Design the sliding catch that locks a surge protector to a 35 mm rail; it must snap on by a push and let go to a screwdriver. From the middle of the rail's face, the lower edge lies 17.5 mm down and its lip is 1 mm thick. The catch runs in two guides 27.4 mm apart, with 2.1 mm of depth, from 23 to 34.5 mm down; outside them a fixed ledge stands 1.3 mm behind the rail's face. Two coil springs, 3.6 mm thick, sit 6.6 mm either side of centre with their axes 1.3 mm behind the rail's face and their upper ends 20.2 mm down, and push it up with 12 N on the rail and 18 N when drawn 3 mm. They stand on fixed posts, 3.4 mm wide, whose tops are 34.2 mm down and which reach 3 mm behind the rail's face. The housing ends 42.5 mm down and is 71.2 mm wide. Its lower wall, from 40.5 mm down, has a notch 9.6 mm wide for the catch's tail; a groove in its underside, 7 mm wide and 1 mm deep at the notch, leads the screwdriver in. Allow 100 N from the screwdriver, in indoor use, for 50,000 pieces a year.

Acetal slides well on the guides and bends enough to snap in, so I injection mould the latch in one piece.

The catch bar's tip stands 15 mm below the rail's middle, 2.5 mm past the lip's edge; 3 mm of travel clears it. A ramp behind the tip lets the rail push the bar down. In front, a 15° wedge closes the slot from 1.5 to 0.8 mm, so it grips a 1 mm lip before the latch meets its stop. Beyond the stem the bar is cut back to 1.5 mm, to pass over the ledge.

Two legs, 2.5 mm wide, carry 0.8 mm barbs that catch under the guides. Passing them bends each leg 0.6 mm over about 10 mm, some 2.3 % strain, once.

The tail stands 3 mm below the housing, with a 5 x 2.4 mm eye for a 4 mm blade. The bar under the eye, 1.6 x 3.8 mm and held at both ends, sees about 100 x 5 / 8 / 1.62 = 39 MPa.

The two strips beside the eye set the tail's thickness and the eye's width. With a 6 mm eye, and the tail 3.8 mm thick only below the housing, each strip would be only 1.5 x 1.8 mm from 41.5 to 42.5 mm down, and a pull on the middle of the bar would run 1 mm behind theirs: 100 / 5.4 + 100 x 1 / 1.62 = 80 MPa, above acetal's yield of some 65 MPa. So the tail is 3.8 mm thick all the way up. A pull on the bar's rear edge would then give such strips 100 / 11.4 + 100 x 1.9 / 7.22 = 35 MPa, but they also hold the bar's ends, each against 100 x 6 / 8 = 75 Nmm, which adds 75 / 1.425 = 53 MPa: still too much. The 5 mm eye leaves strips 2 mm wide, which see 100 / 15.2 + 100 x 1.9 / 9.63 + 62.5 / 2.53 = 51 MPa in all.

The thick tail runs 1 mm past the stem's end, to 36.2 mm down, and so joins the walls of the springs' hoods. If it stopped at the stem's end, the same pull would bend a section of only 9 x 1.8 mm there: 100 / 16.2 + 100 x 2.9 / 4.86 = 66 MPa.

The part in build123d (millimetres):

```python
"""Rail latch."""

from build123d import *

DRAFT = 0.55
PLAY = 0.15
PITCH = 17.8
WIDTH = 4 * PITCH
HALF = 42.5
BACK = 5.5
RECESS = 35.3
LATCH_W, LATCH_Z, LATCH_STROKE, LIP_Y = 69, -20, 3, 1.5
LATCH_LIP = [(0.8, -RECESS / 2), (LIP_Y, -15), (2, -15), (4.9, -18.1), (4.9, LATCH_Z + 0.05)]
STEM_W, STEM_T, STEM_END, NECK_W, TAIL, TAIL_T = 27, 1.8, -37.2, 9, 3, 3.8
GUIDE_L = 11.5
SPRING_X = 6.6
SPRING_Y = 1.3
SPRING_TOP = -20.2
GUIDE_Z = LATCH_Z - LATCH_STROKE - GUIDE_L / 2
LEG_W, LEG_L, LEG_GAP, LEG_BARB = 2.5, 12.5, 1.1, 0.8
SPRING_D = 3.6
RAIL_Z = HALF + TAIL
UP = (Align.CENTER, Align.CENTER, Align.MIN)


def front(y):
    """Sketch plane (x, z); it extrudes to the front."""
    return Plane.XZ.offset(-y)


def outline(points):
    """The face inside the points, looking up."""
    face = Face(Wire.make_polygon(points))
    return face if face.normal_at().Z > 0 else -face


def drafted(sketch, amount, mode=Mode.ADD, taper=DRAFT):
    """Extrudes a sketch with draft in the part that is being built."""
    prisms = []
    for face in sketch.faces():
        root = Plane(face.center(), z_dir=face.normal_at() * amount)
        with BuildPart() as p:
            extrude(face, amount)
            if taper:
                draft(p.faces().filter_by(root, reverse=True), root, taper)
        prisms.append(p.part)
    add(prisms, mode=mode)


def blocks(plane, places, w, h, amount, mode=Mode.ADD, taper=DRAFT):
    """Drafted rectangular ribs or pockets in the part that is being built."""
    with BuildSketch(plane) as s:
        with Locations(*places):
            Rectangle(w, h)
    drafted(s.sketch, amount, mode, taper)


def spring_tunnels():
    """The latch's two spring rooms, open below for the fixed posts that carry the springs"""
    with BuildPart() as p:
        blocks(front(PLAY), [(s * SPRING_X, SPRING_TOP - 9) for s in (1, -1)], SPRING_D + 0.4, 18.06, -SPRING_Y - SPRING_D / 2)
    return p.part


with BuildPart() as p:
    # catch bar: the rail pushes it down by its ramp; then its 15 degree wedge grips the rail's lip, 0.5 short of the stop
    with BuildSketch(Plane.YZ):
        add(outline([(PLAY, LATCH_Z), (PLAY, -RECESS / 2)] + LATCH_LIP))
    extrude(amount=WIDTH / 2, both=True)
    blocks(front(PLAY), [(0, 0)], LATCH_W, 2 * HALF, -BACK, Mode.INTERSECT)
    # its ends pass over the ledge
    blocks(front(LIP_Y), [(s * (STEM_W + WIDTH) / 2, 0) for s in (1, -1)], WIDTH, 2 * HALF, LIP_Y, Mode.SUBTRACT, 0)
    # stem with two sprung legs, whose barbs catch under the guides
    catch = GUIDE_Z - GUIDE_L / 2
    with BuildSketch(front(PLAY)):
        with Locations((0, STEM_END)):
            Rectangle(STEM_W, LATCH_Z + 1 - STEM_END, align=UP[1:])
        with Locations((0, -RAIL_Z)):
            Rectangle(NECK_W, STEM_END + RAIL_Z, align=UP[1:])
        for s in (1, -1):
            edge, tip = s * STEM_W / 2, s * (STEM_W / 2 + LEG_BARB)
            add(outline([(edge, catch), (tip, catch), (tip, catch - 0.6), (edge, STEM_END)]))
            with Locations((edge - s * (LEG_W + LEG_GAP / 2), STEM_END)):
                SlotOverall(2 * LEG_L, LEG_GAP, rotation=90, mode=Mode.SUBTRACT)
    extrude(amount=-STEM_T)
    # tail with the screwdriver's eye, and the springs' hoods; the tail's full thickness runs up into the hoods' walls
    tail_top = STEM_END + 1
    blocks(front(PLAY + STEM_T), [(0, (tail_top - RAIL_Z) / 2)], NECK_W, tail_top + RAIL_Z, STEM_T - TAIL_T)
    blocks(front(PLAY + TAIL_T), [(0, -HALF - 0.2)], 5, 2.4, TAIL_T, Mode.SUBTRACT)
    blocks(front(PLAY + STEM_T), [(s * SPRING_X, (STEM_END + LATCH_Z + 0.5) / 2) for s in (1, -1)], SPRING_D + 2.8, LATCH_Z + 0.5 - STEM_END, -2.7)
    add(spring_tunnels(), mode=Mode.SUBTRACT)

result = p.part
```
